A ladle clamp has a tipping jaw on each arm. This plate joins the jaw to its shaft and turns with it. 40 a year.

Sizes from the shaft's axis, and outward from the ribs' outer edges:

- Two horizontal ribs, 340 mm long and 20 thick, with 100 mm between them, centred on the axis. The plate's inner face carries them.
- Shaft: a hexagon 49.85 mm across flats, from 1 to 25 mm outward. There a round shoulder of 58 mm begins, which backs the plate.
- The arm's face stands at 30 mm and must not be touched.
- A washer 72 mm across holds the plate on from inside.
- Loads: 1.54 kN m of tipping torque, 14.5 kN of grip outward, 4.9 kN of weight.
- Radiant heat from molten iron.

The torque must pass through 24 mm of shaft, in heat and without a loose key. A hexagon does that and still lets the jaw be pulled off. With triangular pressure on its six flats, 1.54 kN m makes about 150 MPa at the edges, which S355 can bear.

The plate is 25 mm thick, from the ribs to the shaft's shoulder. It passes the grip straight into the shoulder and clears the arm by 5 mm.

It is as long as the ribs, 340 mm, and 156 high. That is 8 mm more than the ribs at top and bottom, enough for outside welds.

The blank is laser-cut with a pilot hole, and the hexagon is then broached to 50 mm. The 0.15 mm of play lets it slide on.

The model, in build123d:

```python
"""Jaw plate."""

from build123d import *

CUT = Mode.SUBTRACT
PLATE_T = 20
HEAVY_T = 25
HEX_AF = 50
JAW_HALF = 170
JAW_GAP = 100


def hexagon(af, z0, z1, mode=Mode.ADD):
    with BuildSketch(Plane.XY.offset(z0)) as section:
        RegularPolygon(af / 2, 6, major_radius=False)
    extrude(section.sketch, z1 - z0, mode=mode)


with BuildPart() as plate:
    with BuildSketch():
        Rectangle(2 * JAW_HALF, JAW_GAP + 2 * PLATE_T + 16)
    extrude(amount=HEAVY_T)
    hexagon(HEX_AF, 0, HEAVY_T, CUT)

result = plate.part
```
